An RC servo needs an upper case that mounts it in the car and holds the upper ends of its gear shafts. Heights are from the servo's underside, y from its middle. The chassis opening is 41 x 20.5 mm, with 4.5 mm open holes on 48.6 x 10.2 and the mounting face at 16.8. At y 11 a 6 x 10 x 2.5 mm bearing, lower face at 23.0, carries 94 N, and a 6 mm shaft passes out. Bushes 3 x 1.7 mm at y 0.5 and -8.5 have their lower faces at 22.85 and carry up to 85 N; the pins in them reach 24.6. A 1.5 mm pin, 5.6 mm from the output axis and reaching 22.7, must stop at 95 degrees each way from +y under 130 N. A 16.1 mm gear turns at y 11, its top at 20.4, and a 13.9 mm gear at y 0.5, from 20.8 to 22.7. The cover presses on a deck of 38.5 x 18.4 mm, its top at 14.1, closes round it down to the case's band at 11.2, and takes four 2 mm screws at x ±7.9, y ±17.95, their tips at 21.4. The roof may reach 26.4, where the spline for the horn starts, and carries a 15.6 x 15 mm label at y -4.5. 30,000 a year.

Ears, bearing seat, pin seats and stops are one PA6-GF30 moulding, so the loads pass between them without a joint. The mould parts along the rim and steps up under the ears; the end walls below the ears lean the other way, so that they draw with the core.

The bearing sits in a full round seat of 9.98 mm, a light press. A 0.8 mm rib ties its boss to those of the two bushes. Over the bushes, 0.5 mm of relief keeps the pins from bottoming.

The stop posts run out into the side walls. Each has a cup, 1.6 mm across, for the pin and a buttress behind it. The posts start 5.1 mm from the output axis, so they back 1.24 mm of the pin's width; 130 N over 1.24 x 1.9 mm is 55 MPa, about half the strength of moist PA6-GF30. Side walls are 1.3 mm above the deck, but the output end stays near 0.9 mm to clear the gear. The screws form 7.3 mm of thread in the corner bosses. The roof ends at 26.1 mm, with a 0.3 mm collar.

The part in build123d (millimetres):

```python
"""Top cover."""

from math import radians, tan
from build123d import *

BODY_L, BODY_W, BODY_H = 40.3, 20.2, 26.1
CORNER_R = 1.3
Z_UPPER_SEAM = 11.2
Z_SHOULDER, Z_STEP = 24.4, 25.2
EDGE_R = 0.25
DRAFT = 0.5
RIM_WALL = 0.85
SIDE_WALL = 1.3
ROOF_WALL = 1.0
RIB_WALL = 0.8
DECK_PLAY = 0.05
DECK_INSET = RIM_WALL + DECK_PLAY
Z_SKIRT = Z_UPPER_SEAM + 0.1  # the skirt stays off the band, so that the screws always clamp the deck
RAISED_W = 18.4
Y_STEP_END, Y_RAMP_FOOT, Y_RAMP_TOP, Y_ROUND_END = -19.3, -15.3, -13.6, 10.6
BEVEL_W, BEVEL_H = 0.75, 0.6
COLLAR_D, COLLAR_H, COLLAR_BORE = 10, 0.3, 6.2
LABEL_L = 15.6
LABEL_W = 15
LABEL_R = 1
Y_LABEL = -4.5
LABEL_RECESS = 0.1
EAR_SPAN, EAR_W, EAR_R = 54.6, 19, 1
Z_EAR, EAR_T = 16.8, 2.4
MOUNT_L, MOUNT_W, MOUNT_D, MOUNT_SLOT = 48.6, 10.2, 4.5, 3.2
EAR_RIB_L, EAR_RIB_W, EAR_RIB_H = 4.5, 1.6, 0.8
CORNER_PAD = 4.2  # side of the square that each screw takes up
SCREW_INSET = 2.2
SCREW_X, SCREW_Y = BODY_W / 2 - SCREW_INSET, BODY_L / 2 - SCREW_INSET
SCREW_PILOT = 1.7
STAGES = [
    dict(module=0.3, pinion=10, wheel=50, face=0.8, shift=0.4, backlash=0.06),  # motor to first gear
    dict(module=0.3, pinion=11, wheel=49, face=1.2, shift=0.4, backlash=0.05),  # first to second
    dict(module=0.3, pinion=15, wheel=45, face=1.9, shift=0.3, backlash=0.04),  # second to third
    dict(module=0.5, pinion=11, wheel=31, face=3.2, shift=0.4, backlash=0.06),  # third to output
]
FACES = [s["face"] for s in STAGES]
CENTRES = [s["module"] * (s["pinion"] + s["wheel"]) / 2 for s in STAGES]
Y_OUTPUT = 11
Y_CENTRE_PIN = Y_OUTPUT - CENTRES[3]
Y_MOTOR = Y_CENTRE_PIN - CENTRES[0]  # the second gear turns over the motor, on the same axis
Z_DECK = 13.1
DECK_T = 1.0
Z_DECK_TOP = Z_DECK + DECK_T
END_FLOAT = 0.15  # in all, of the gears on each pin and of the output
GEAR_GAP = 0.4
BUSH_PROUD = 0.15
PIP_H = 0.1
CENTRE_PLAY = END_FLOAT / 3
Z_DECK_THRUST = Z_DECK_TOP + BUSH_PROUD  # face of the bush
Z_FIRST_WHEEL = Z_DECK_THRUST + CENTRE_PLAY + PIP_H
Z_SECOND_WHEEL = Z_FIRST_WHEEL + FACES[0] + GEAR_GAP
Z_THIRD_PINION = Z_SECOND_WHEEL + FACES[1] + GEAR_GAP
Z_THIRD_WHEEL = Z_THIRD_PINION + FACES[3] + GEAR_GAP
Z_COVER_THRUST = Z_THIRD_WHEEL + FACES[2] + PIP_H + CENTRE_PLAY  # faces of the bushes
Z_BOSSES = Z_COVER_THRUST + BUSH_PROUD  # underside of the bosses in the top cover
PIN_D = 1.5
BUSH_D = 3
BUSH_L = 1.7
BUSH_BOSS_D = 4.7
PIN_RELIEF_D, PIN_RELIEF_H = 1.8, 0.5  # over the bushes in the cover: no pin bottoms
LEAD_IN = 0.1
Z_SPLINE_TOP = 30.4
UPPER_BEARING = dict(bore=6, outside=10, width=2.5)  # MR106ZZ in the narrow width
UPPER_SEAT_D = UPPER_BEARING["outside"] - 0.02
Z_UPPER_BEARING = Z_BOSSES
UPPER_RELIEF_D = 8.4
RELIEF_H = 0.15
BEARING_BOSS_D = 11.8
STOP_RADIUS, STOP_ANGLE = 5.6, 95
STOP_POST_FROM, STOP_POST_T, STOP_BUTTRESS_W, STOP_BUTTRESS_L, STOP_CUP_D, STOP_CUP_DEPTH = 5.1, 1.7, 1.6, 3.6, 1.6, 0.5
ON_BASE = (Align.CENTER, Align.CENTER, Align.MIN)


def case_outline(inset=0.0, longer=0.0):
    with BuildSketch() as outline:
        RectangleRounded(BODY_W - 2 * inset, BODY_L + longer - 2 * inset, max(CORNER_R - inset, 0.4))
    return outline.sketch


def corner_pads(side=CORNER_PAD):
    """The four squares that the case screws take up, each rounded about its screw and running out past the case."""
    with BuildSketch() as pads:
        with GridLocations(BODY_W, BODY_L, 2, 2):
            RectangleRounded(2 * side, 2 * side, side - SCREW_INSET)
    return pads.sketch


def screw_places():
    return GridLocations(2 * SCREW_X, 2 * SCREW_Y, 2, 2)


def raised_outline(inset=0.0):
    """Plan of the raised top: square at the motor end, round at the output."""
    half = RAISED_W / 2 - inset
    with BuildSketch() as outline:
        with BuildLine():
            Polyline((-half, Y_ROUND_END), (-half, Y_STEP_END + inset), (half, Y_STEP_END + inset), (half, Y_ROUND_END))
            ThreePointArc((half, Y_ROUND_END), (0, Y_ROUND_END + half), (-half, Y_ROUND_END))
        make_face()
    return outline.sketch


def raised_top(inset=0.0):
    """The raised top with its bevel, ramp and low step; with an inset, the room under it."""
    base, top, step = Z_SHOULDER - inset, BODY_H - inset, Z_STEP - inset
    with BuildPart() as raised:
        with BuildSketch(Plane.XY.offset(base)):
            add(raised_outline(inset))
        extrude(amount=top - base)
        roof = raised.faces().sort_by(Axis.Z)[-1]
        chamfer(roof.edges().sort_by(Axis.Y)[1:], BEVEL_W * (1 - inset / 2), BEVEL_H * (1 - inset / 2), reference=roof)
        with BuildSketch(Plane.YZ):
            Polygon((-BODY_L, step), (Y_RAMP_FOOT + inset / 2, step), (Y_RAMP_TOP + inset / 2, top), (-BODY_L, top), align=None)
        extrude(amount=BODY_W, both=True, mode=Mode.SUBTRACT)
        if not inset:
            fillet(raised.edges().filter_by(Axis.Z).group_by(Axis.Y)[0], 2 * EDGE_R)
            low_step = raised.faces().filter_by(Axis.Z).sort_by(Axis.Z)[1]
            fillet(low_step.edges().sort_by(Axis.Y)[:-1], EDGE_R)
    return raised.part


def ears():
    """Both mounting ears as one plate, with their open holes and ribs."""
    with BuildPart() as plate:
        with BuildSketch(Plane.XY.offset(Z_EAR)) as plan:
            RectangleRounded(EAR_W, EAR_SPAN, EAR_R)
            with GridLocations(MOUNT_W, MOUNT_L, 2, 2):
                Circle(MOUNT_D / 2, mode=Mode.SUBTRACT)
            with GridLocations(MOUNT_W, EAR_SPAN, 2, 2):
                Rectangle(MOUNT_SLOT, EAR_SPAN - MOUNT_L, mode=Mode.SUBTRACT)
            mouths = [v for v in plan.vertices() if abs(v.Y) > MOUNT_L / 2 and abs(v.X) < (MOUNT_W + MOUNT_D) / 2]
            fillet(mouths, 1.5 * EDGE_R)
        extrude(amount=EAR_T)
        fillet(plate.edges().group_by(Axis.Z)[-1], EDGE_R)
        with BuildSketch(Plane.XY.offset(Z_EAR + EAR_T)):
            RectangleRounded(EAR_RIB_W, BODY_L + 2 * EAR_RIB_L, 2 * EDGE_R)
        extrude(amount=EAR_RIB_H)
        fillet(plate.edges().group_by(Axis.Z)[-1], 1.5 * EDGE_R)
    return plate.part


def gear_room():
    """The hollow of the top cover, less its bosses, ribs and stop posts."""
    ceiling = BODY_H - ROOF_WALL
    with BuildPart() as room:
        with BuildSketch(Plane.XY.offset(Z_SKIRT)):
            add(case_outline(RIM_WALL))
        extrude(amount=Z_DECK_TOP - Z_SKIRT, taper=DRAFT)
        # Above the deck the walls thicken and bear on its edge; the end wall stays thin for the output gear
        with BuildSketch(Plane.XY.offset(Z_DECK_TOP)):
            with Locations((0, (SIDE_WALL - DECK_INSET) / 2)):
                add(case_outline(SIDE_WALL, longer=SIDE_WALL - DECK_INSET))
        extrude(amount=Z_SHOULDER - ROOF_WALL - Z_DECK_TOP, taper=DRAFT)
        fillet(room.edges().group_by(Axis.Z)[-1], EDGE_R)
        add(raised_top(ROOF_WALL))
        # Screw bosses, which hold the deck down
        with BuildSketch(Plane.XY.offset(Z_DECK_TOP)):
            add(corner_pads(CORNER_PAD - 0.2))
        extrude(amount=ceiling - Z_DECK_TOP, taper=-DRAFT, mode=Mode.SUBTRACT)
        with Locations((0, 0, Z_DECK_TOP)):
            with screw_places():
                depth = Z_SHOULDER - ROOF_WALL - 2 * LEAD_IN - Z_DECK_TOP
                narrowing = depth * tan(radians(DRAFT))
                Cone((SCREW_PILOT + narrowing) / 2, (SCREW_PILOT - narrowing) / 2, depth, align=ON_BASE)
        # Bosses for the bearing and the two bushes, tied by a rib
        with BuildSketch(Plane.XY.offset(Z_BOSSES)):
            with Locations((0, Y_OUTPUT)):
                Circle(BEARING_BOSS_D / 2)
            with Locations((0, Y_CENTRE_PIN), (0, Y_MOTOR)):
                Circle(BUSH_BOSS_D / 2)
            with Locations((0, Y_MOTOR)):
                Rectangle(RIB_WALL, Y_OUTPUT - Y_MOTOR, align=(Align.CENTER, Align.MIN))
        extrude(amount=ceiling - Z_BOSSES, mode=Mode.SUBTRACT)
        # Stop posts: at each end of the travel the stop pin lies in a cup, with a buttress behind it
        with BuildSketch(Plane.XY.offset(Z_THIRD_WHEEL)):
            with Locations(Location((0, Y_OUTPUT), 90 - STOP_ANGLE)):
                with Locations((STOP_POST_FROM, STOP_CUP_DEPTH - PIN_D / 2)):
                    Rectangle(BODY_W / 4, STOP_POST_T, align=(Align.MIN, Align.MAX))
                    Rectangle(STOP_BUTTRESS_W, STOP_BUTTRESS_L, align=(Align.MIN, Align.MAX))
                with Locations((STOP_RADIUS, (STOP_CUP_D - PIN_D) / 2)):
                    Circle(STOP_CUP_D / 2, mode=Mode.SUBTRACT)
            mirror(about=Plane.YZ)
        extrude(amount=ceiling - Z_THIRD_WHEEL, mode=Mode.SUBTRACT)
        with Locations((0, Y_CENTRE_PIN, Z_BOSSES), (0, Y_MOTOR, Z_BOSSES)):
            Cylinder(BUSH_D / 2, BUSH_L - BUSH_PROUD, align=ON_BASE)
            Cone(BUSH_D / 2 + 2 * LEAD_IN, BUSH_D / 2, 2 * LEAD_IN, align=ON_BASE)
            Cylinder(PIN_RELIEF_D / 2, BUSH_L - BUSH_PROUD + PIN_RELIEF_H, align=ON_BASE)
        seat, depth = UPPER_SEAT_D / 2, UPPER_BEARING["width"]
        with Locations((0, Y_OUTPUT, Z_UPPER_BEARING)):
            Cylinder(seat, depth, align=ON_BASE)
            Cone(seat + 2 * LEAD_IN, seat, 3 * LEAD_IN, align=ON_BASE)
            Cylinder(UPPER_RELIEF_D / 2, depth + RELIEF_H, align=ON_BASE)
    return room.part


lean = (Z_EAR - Z_SKIRT) * tan(radians(DRAFT))
with BuildPart() as cover:
    with BuildSketch(Plane.XY.offset(Z_SKIRT)):
        add(case_outline(longer=4 * lean))
    extrude(amount=Z_SHOULDER - Z_SKIRT, taper=DRAFT)
    fillet(cover.edges().group_by(Axis.Z)[-1], EDGE_R)
    # Under the ears the end walls belong to the core, and lean the other way
    with BuildSketch(Plane.YZ):
        for end in (-1, 1):
            y = BODY_L / 2
            Polygon((end * y, Z_SKIRT), (end * (y + 1), Z_SKIRT), (end * (y + 2 * lean), 2 * Z_EAR - Z_SKIRT), align=None)
    extrude(amount=BODY_W, both=True, mode=Mode.SUBTRACT)
    add(raised_top())
    add(ears())
    with Locations((0, Y_OUTPUT, BODY_H)):
        Cylinder(COLLAR_D / 2, COLLAR_H, align=ON_BASE)
    fillet(cover.edges().group_by(Axis.Z)[-1], EDGE_R)
    with BuildSketch(Plane.XY.offset(BODY_H)):
        with Locations((0, Y_LABEL)):
            RectangleRounded(LABEL_W + 2 * LABEL_RECESS, LABEL_L + 2 * LABEL_RECESS, LABEL_R + LABEL_RECESS)
    extrude(amount=-LABEL_RECESS, mode=Mode.SUBTRACT)
    add(gear_room(), mode=Mode.SUBTRACT)
    with Locations((0, Y_OUTPUT, Z_BOSSES)):
        Cylinder(COLLAR_BORE / 2, Z_SPLINE_TOP - Z_BOSSES, align=ON_BASE, mode=Mode.SUBTRACT)

result = cover.part
```
